- Carries battery, circuit board and wheel drive in a curtain robot; 60,000 a year, indoors to 40 °C.
- Datum: x along the track from the middle, y rearward, z up from the underside.
- Battery: 37.2 x 18.6 x 69 mm upright, from behind; packs to 70 x 37.6 must fit.
- Board: rear face y -13; 2.2 x 6.5 screws at x ±14.5, z 25 and 66.5; 1.9 holes at x ±14.5, z 46.
- Motor carrier: seats at y 16.8, x ±8.5, z 79.5, with 3.85 sockets 1.25 deep; 27 N down, and up to 0.5 N m about the wheel's axis, which lies along y. Its tongue, 10.6 wide, lies over the leads between the posts, underside at z 79.5, and reaches to y -8.2.
- Front cover: 2.65 sockets at x ±15, z 75, mouths at y -8.6.
- Two hook sliders run on flat faces at x ±21.2.
- Side shells: ears' inner faces at y ±10.7; 2.9 screws through x ±22.5, z 13.8 and x ±15.5, z 82.5. Windows at x ±21, z 32 and 68 take catches.
- Five 1.3 mm leads with plugs cross at z 79, x within ±5.5.

So many seats in one piece call for an injection moulding, and ABS holds them closely enough. A 1.5 mm plate at y -6.7 parts the battery from the board. Side walls of the same thickness, 39.4 mm apart inside, hold the pack and are the sliders' running faces outside. Three ribs cradle the cells.

The motor carrier stands on two 5.7 mm posts, cored from the front so that their wall stays near 1.4 mm. Shelves tie them to the side walls. Stepped 3.8 mm ends locate the carrier, and 2.6 mm dowels locate the front cover, each with 0.05 mm of play, so both wheel bearings line up from this one piece.

The lead notch is 11.2 mm wide and open above, so leads go in with their plugs on. Barbs reach about 0.6 mm into the shells' windows and hold them until the case screws are in. Bosses at those screws take the clamping force between the ears.

CAD program (CadQuery, mm):

```python
"""Inner frame. Holds the battery behind its plate and the board in front of it; its side walls close the sliders' channels."""

import math
import cadquery as cq

HEIGHT = 107
WIDTH = 80
RIB = 1.1
DRAFT = 0.6  # degrees
SLOPE = math.tan(math.radians(DRAFT))
PLAY = 0.2  # between moulded pieces that slide
TYRE_W = 32
HUB_L = TYRE_W + 1  # it stands out at both ends and takes the thrust
END_PLAY = 0.3
LEG_Y = HUB_L / 2 + END_PLAY
CRADLE_SCREWS = [(-8.5, 79.5), (8.5, 79.5)]
POST_R = 2.85
REGISTER_D, REGISTER_L = 3.8, 1.2  # the posts' stepped ends, which locate the motor carrier
DOWELS, DOWEL_D, DOWEL_L = [(-15, 75), (15, 75)], 2.6, 5  # they locate the front cover, and with it the bush, on the frame
CHANNEL_Y = 10.5  # half width of the slider's channel in a side shell, at the shell's outer skin
CASE_SCREWS = [(-22.5, 13.8), (22.5, 13.8), (-15.5, 82.5), (15.5, 82.5)]
EAR_R = 3.4
SNAPS, SNAP_L, SNAP_H, SNAP_X = (32, 68), 6, 0.8, -20.2  # barbs of the frame that keep a shell on while the covers are off
FRAME_X, FRAME_T = 19.7, 1.5  # inside of its side walls
FRAME_Y = -6.7  # rear face of its plate
FRAME_LOW, FRAME_TOP = 4.4, 96
GUARD_Z = 79.5  # underside of the shelves, and of the motor carrier's tongue between them, that keep the wires from the wheel
CELL_D, PACK_L = 18.6, 69  # two 18650 cells and their protection board in a sleeve
PACK_PLAY, SADDLE_PLAY = 1.3, 0.6  # the bay takes packs up to 70 x 37.6
PACK_Y, PACK_Z = FRAME_Y + 0.3 + CELL_D / 2, FRAME_LOW + FRAME_T
SADDLES = (22, 60)
NOTCH_W, NOTCH_LOW = 11.2, 73.5  # open above: the leads are laid in with their plugs on
BOARD_Y, BOARD_T = -13, 1.6
BOARD_SCREWS = [(x, z) for z in (25, 66.5) for x in (-14.5, 14.5)]
BOARD_PEGS = [(-14.5, 46), (14.5, 46)]
PEG_D = 1.8
CASE_SCREW = dict(d=2.9, length=35, head=5.5, high=2.4, pilot=2.3, clear=3.2)
INNER_SCREW = dict(d=2.2, length=6.5, head=4.2, high=1.8, pilot=1.75, clear=2.5)


def to_front(y):
    """The plane at y that looks to the front; its coordinates are x and z."""
    return cq.Plane(origin=(0, y, 0), xDir=(1, 0, 0), normal=(0, -1, 0))


def to_rear(y):
    """The plane at y that looks to the rear; its coordinates are -x and z."""
    return cq.Plane(origin=(0, y, 0), xDir=(-1, 0, 0), normal=(0, 1, 0))


def channel_in(x):
    """Half width of a side shell's channel at x."""
    return CHANNEL_Y + (x + WIDTH / 2) * SLOPE


def cones(plane, points, r1, r2, length):
    """Cones that stand on the plane at the points, r1 at the foot and r2 at the tip."""
    cone = cq.Solid.makeCone(r1, r2, length)
    return cq.Workplane(plane).pushPoints(points).eachpoint(lambda loc: cone.moved(loc), True)


side = FRAME_X + FRAME_T / 2
saddles = (
    cq.Workplane(to_rear(FRAME_Y))
    .pushPoints([(0, z) for z in (*SADDLES, sum(SADDLES) / 2)])
    .rect(2 * side, RIB + 0.1)
    .extrude(PACK_Y - FRAME_Y - 1, taper=DRAFT)
    .cut(
        cq.Workplane("XY")
        .center(0, PACK_Y)
        .slot2D(2 * CELL_D + SADDLE_PLAY, CELL_D)
        .extrude(HEIGHT)
    )
)
tip = DOWEL_D / 2 - DOWEL_L * SLOPE
dowel = (
    cq.Workplane("XY")
    .polyline(
        [
            (0, 0),
            (DOWEL_D / 2, 0),
            (tip + 0.4 * SLOPE, 0.4 - DOWEL_L),
            (tip - 0.4, -DOWEL_L),
            (0, -DOWEL_L),
        ]
    )
    .close()
    .revolve(360, (0, 0), (0, 1))
)

frame = (
    cq.Workplane(to_front(FRAME_Y))
    .center(0, FRAME_LOW)
    .rect(2 * side, GUARD_Z + FRAME_T - FRAME_LOW, centered=(True, False))
    .extrude(FRAME_T, taper=DRAFT)
)
notch = (  # notch for the leads
    cq.Workplane(to_front(FRAME_Y))
    .center(0, NOTCH_LOW)
    .rect(NOTCH_W, HEIGHT, centered=(True, False))
    .extrude(FRAME_T)
    .edges("|Y")
    .fillet(1)
)
frame = frame.cut(notch)

for plane, way in ((to_front(FRAME_Y), 1), (to_rear(FRAME_Y), -1)):
    side_walls = (
        cq.Workplane(plane)
        .pushPoints([(-side, FRAME_LOW), (side, FRAME_LOW)])
        .rect(FRAME_T, FRAME_TOP - FRAME_LOW, centered=(True, False))
        .extrude(CHANNEL_Y + way * FRAME_Y, taper=DRAFT)
    )
    frame = frame.union(side_walls)
    for x, z in CASE_SCREWS:
        ear = (
            cq.Workplane(plane)
            .pushPoints([(x, z)])
            .circle(EAR_R - PLAY)
            .extrude(channel_in(-abs(x)) + way * FRAME_Y, taper=DRAFT)
        )
        frame = frame.union(ear)

floor = (  # floor of the battery
    cq.Workplane(to_rear(FRAME_Y))
    .pushPoints([(0, FRAME_LOW)])
    .rect(2 * side, FRAME_T, centered=(True, False))
)
for x, z in CRADLE_SCREWS:  # a shelf ties each post to the side wall; under it is the battery's upper stop
    floor = (
        floor.pushPoints([((x + math.copysign(side, x)) / 2, GUARD_Z)])
        .rect(side - abs(x), FRAME_T, centered=(True, False))
        .pushPoints([(x, PACK_Z + PACK_L + PACK_PLAY)])
        .rect(FRAME_T, FRAME_T, centered=(True, False))
    )
frame = frame.union(floor.extrude(CHANNEL_Y - FRAME_Y, taper=DRAFT))
frame = frame.union(saddles)

edge = -FRAME_X - FRAME_T + PLAY
barbs = (
    cq.Workplane("XY")
    .polyline(
        [
            (edge, CHANNEL_Y - 1),
            (SNAP_X, CHANNEL_Y - 1),
            (SNAP_X, CHANNEL_Y + SNAP_H),
            (edge + 0.35, CHANNEL_Y + SNAP_H),
            (edge, CHANNEL_Y + 0.3),
        ]
    )
    .close()
    .extrude(SNAP_L / 2, both=True)
    .mirror("XZ", union=True)
    .mirror("YZ", union=True)
)
for z in SNAPS:
    frame = frame.union(barbs.translate((0, 0, z)))

for plane, length in ((to_front(FRAME_Y), FRAME_T), (to_rear(FRAME_Y), LEG_Y - FRAME_Y)):  # the motor carrier's posts
    frame = frame.union(
        cq.Workplane(plane).pushPoints(CRADLE_SCREWS).circle(POST_R).extrude(length, taper=DRAFT)
    )
frame = frame.union(
    cq.Workplane(to_rear(LEG_Y)).pushPoints(CRADLE_SCREWS).circle(REGISTER_D / 2).extrude(REGISTER_L)
)
for x, z in DOWELS:
    frame = frame.union(dowel.translate((x, FRAME_Y - FRAME_T, z)))

bosses = (
    cq.Workplane(to_front(FRAME_Y))
    .pushPoints(BOARD_SCREWS)
    .circle(INNER_SCREW["d"] + 0.15)
    .pushPoints(BOARD_PEGS)
    .circle(PEG_D / 2 + 0.5)
    .extrude(FRAME_Y - BOARD_Y, taper=DRAFT)
)
frame = frame.union(bosses)
frame = frame.union(cones(to_front(BOARD_Y), BOARD_PEGS, PEG_D / 2, PEG_D / 2 - 0.15, BOARD_T + 0.4))

for x, z in CASE_SCREWS:
    for end, way in ((to_rear(-channel_in(-abs(x))), 1), (to_front(channel_in(-abs(x))), -1)):
        length = channel_in(-abs(x)) + way * FRAME_Y
        frame = frame.cut(
            cones(end, [(x, z)], CASE_SCREW["clear"] / 2 + length * SLOPE, CASE_SCREW["clear"] / 2, length)
        )

pilot = INNER_SCREW["pilot"] / 2
for plane, screws in ((to_rear(BOARD_Y), BOARD_SCREWS), (to_front(LEG_Y + REGISTER_L), CRADLE_SCREWS)):
    frame = frame.cut(cones(plane, screws, pilot + 0.03, pilot - 0.04, FRAME_Y - BOARD_Y))
    frame = frame.cut(cones(plane, screws, pilot + 0.35, pilot - 0.05, 0.4))

cores = (  # the long posts are cored
    cq.Workplane(to_rear(FRAME_Y - FRAME_T))
    .pushPoints(CRADLE_SCREWS)
    .circle(1.45)
    .extrude(LEG_Y + REGISTER_L - FRAME_Y - INNER_SCREW["length"], taper=DRAFT)
)
frame = frame.cut(cores)

result = frame
```
